The job: carry a small switch board above a robot's floor pan, and form the base of the cover on which the main controller lies.

Interfaces, from the centre of four supports:
- Supports: 10 mm round, tapped M4, at the corners of a 166 x 148 mm rectangle.
- Cover: a bent plastic hood, 186 mm long, open at both ends, with feet that reach 82 mm to each side. The same four screws hold it. It weighs 0.5 kg with the controller.
- Board: 80 x 56 mm, with 3.2 mm holes 70 x 46 mm apart. Its switches are along one short edge and must be reached by finger at the hood's open end. Solder joints stick out below.
- Press-in M3 standoffs, 4.2 mm outside and 10 mm long, are in stock.

One piece, used indoors.

A plain plate does this, so it is laser-cut from 3 mm 5052 sheet and not bent. It measures 186 x 164 mm, the hood's own footprint, so the hood's feet are supported all along. Four 4.5 mm holes match the supports, and one screw at each corner clamps both hood and shelf.

The board sits 48 mm off centre, toward one end. Its switch edge is then 88 mm from the middle, 5 mm inside the shelf's end, where a finger reaches it but a knock does not.

Four 4.17 mm holes, 70 x 46 mm apart, take the standoffs. They are 0.03 mm under the standoffs' outside, because holes of the full 4.2 mm would leave no grip. They are reamed after cutting, because a laser-cut hole is too rough for a reliable press fit. The program draws them as reamed; in the laser's file they must be 3.9 mm, which leaves the reamer 0.27 mm to cut. Pressed in flush with the underside, the 10 mm standoffs hold the board 7 mm above the shelf, clear of its solder joints. With half a kilogram on four supports, 3 mm is stiff enough.

CAD program (build123d, mm):

```python
"""Control shelf."""

from build123d import *

SIDES = {-1: "near", 1: "far"}
CLEAR = {3: 3.4, 4: 4.5, 5: 5.5, 6: 6.6, 8: 9.0}  # clearance holes, by thread
SHEET = 3.0
SHELF, SHELF_SIZE, SHELF_HOLES = (484.0, 244.0), (186.0, 164.0), (166.0, 148.0)
BOARD_HOLES = (70.0, 46.0)
STANDOFF_D, STANDOFF_PRESS = 4.2, 0.03  # the holes are drawn as reamed; the laser cuts them at 3.9
BOARD = (SHELF[0] + 48.0, SHELF[1])


def grid(centre, apart):
    return [(centre[0] + i * apart[0] / 2, centre[1] + j * apart[1] / 2) for i in SIDES for j in SIDES]


def holes(places, d):
    """Takes round holes out of the sketch being drawn."""
    with Locations(*places):
        Circle(d / 2, mode=Mode.SUBTRACT)


STANDOFFS = grid((BOARD[0] - SHELF[0], 0), BOARD_HOLES)

with BuildPart() as part:
    with BuildSketch():
        RectangleRounded(*SHELF_SIZE, 4)
        holes(grid((0, 0), SHELF_HOLES), CLEAR[4])
        holes(STANDOFFS, STANDOFF_D - STANDOFF_PRESS)
    extrude(amount=SHEET)

result = part.part
```
